This part carries the inner bearing of a track robot's drive shaft, between the hull's wall and the track's side plate.

Datum: shaft axis; z = 0 on the wall's outside, positive outward.

- Wall: 3 mm thick, 62.2 mm hole, drilled to match the carrier.
- Behind it, a gearmotor carrier to be centred and clocked: 62 mm bore from z = −7 to −3, four blind M6 threads on a 76 mm circle at 45 degrees, and a 5.2 mm hole on that circle at 112.5 degrees.
- Side plate: z = 50 to 55, 62.2 mm hole, clearance holes matching the M6 threads.
- Bearing 25 × 52 × 15 at z = 29 to 44, which must locate the shaft both ways.
- Shaft seal 30 × 52 × 7, ending at z = 55.
- A 38 mm coupling turns inside, up to z = 16.5.
- Side thrust 540 N; radial load 0.4 kN plus track tension.
- Wet outside, dry hull. 60 a year.

One turned piece can space the plate, hold the bearing and centre the gearmotor, so their errors don't add up. I turn it from 6061-T6, with bearing seat, circlip groove and outer spigot in one chucking, and anodise it with the fits masked.

The 92 mm body is 50 mm long and sets the plate's distance. A 61.96 mm spigot at each end locates it; the inner one passes the wall and enters the carrier's bore by 3 mm. A reamed 5 mm hole takes a dowel that clocks the carrier.

The bearing slides into a 52.015 mm seat against a shoulder at z = 29. A circlip groove at z = 44 holds its other side, so thrust passes both ways. The seat runs on to the mouth and takes the seal too. Behind the shoulder, the 45 mm bore leaves 3.5 mm round the coupling. Four 6.6 mm holes let long screws clamp plate, housing and wall to the carrier. Liquid gasket between body and wall alone wouldn't seal these holes: water that creeps in under the screw heads could run along them and into the hull between wall and carrier. So I bed the carrier's face on liquid gasket too; its blind threads then close the holes.

The model, in CadQuery:

```python
"""Inner housing. Holds the lip seal and, between a shoulder and a circlip, the 6205 bearing that locates the shaft, so that the track's side thrust goes into the hull.
It spaces the inner plate off the hull, and is bedded on liquid gasket. Its spigot and dowel pass through the wall, and locate and clock the gearmotor's carrier, which is bedded on liquid gasket too: the screw holes would leak otherwise.
Here z runs outward from the robot's middle: the wall's outside, z = 0 in the brief, is at z = 160."""

import math
import cadquery as cq

CLEAR = {3: 3.4, 4: 4.5, 5: 5.5, 6: 6.6, 8: 9}  # clearance holes
POINT = math.tan(math.radians(20))  # depth of a 140 degree drill point, per mm of radius
LEAD = 0.5  # lead-in chamfer
SLIP = 0.04
H7 = 0.015


def ring(radius, count, first=0):
    """Points evenly spaced on a circle."""
    return [(radius * math.cos(a), radius * math.sin(a)) for a in (math.radians(first + 360 * k / count) for k in range(count))]


TRACK_X = 295
DRIVE_BEARING = (25, 52, 15)
FRAME_HALF = 80
PLATE_T = 5
INNER_PLATE_X = TRACK_X - FRAME_HALF - PLATE_T
HOUSING_D = 92
PILOT_D = 62
HOUSING_BORE = 45
HOUSING_SCREWS = ring(38, 4, 45)
DOWEL_D, DOWEL_L, DOWEL_AT = 5, 20, ring(38, 1, 112.5)[0]
INNER_BEARING_X = 189
BORE_CLIP = (55, 2.15, 2, -4.7)
BORE_GROOVE_X = INNER_BEARING_X + DRIVE_BEARING[2]
HULL_HALF = 160


def drill_hole(d, depth, at):
    """A blind drilled hole, outward along z from that point."""
    return (
        cq.Workplane("XZ", origin=at)
        .polyline([(0, 0), (d / 2, 0), (d / 2, depth), (0, depth + d / 2 * POINT)])
        .close()
        .revolve(360, (0, 0), (0, 1))
    )


def clip_groove(seat, clip, z):
    """Corners of a circlip's groove in a seat of that radius, from z upward."""
    return [(seat, z), (clip[0] / 2, z), (clip[0] / 2, z + clip[1]), (seat, z + clip[1])]


pilot, seat, start, end = (PILOT_D - SLIP) / 2, (DRIVE_BEARING[1] + H7) / 2, HULL_HALF - 6, INNER_PLATE_X + PLATE_T
housing = (
    cq.Workplane("XZ")
    .polyline([
        (HOUSING_BORE / 2, start), (pilot, start), (pilot, HULL_HALF), (HOUSING_D / 2, HULL_HALF),
        (HOUSING_D / 2, INNER_PLATE_X), (pilot, INNER_PLATE_X), (pilot, end), (seat, end),
        *clip_groove(seat, BORE_CLIP, BORE_GROOVE_X)[::-1], (seat, INNER_BEARING_X), (HOUSING_BORE / 2, INNER_BEARING_X),
    ])
    .close()
    .revolve(360, (0, 0), (0, 1))
)
housing = housing.faces("<Z or >Z").edges().chamfer(LEAD)
housing = housing.edges(cq.selectors.RadiusNthSelector(-1)).chamfer(LEAD)  # the flange's rims

housing = (
    housing.copyWorkplane(cq.Workplane("XY", origin=(0, 0, INNER_PLATE_X)))
    .pushPoints(HOUSING_SCREWS)
    .hole(CLEAR[6])
)
housing = housing.cut(drill_hole(DOWEL_D, DOWEL_L / 2 + 1, (*DOWEL_AT, HULL_HALF)))

result = housing
```
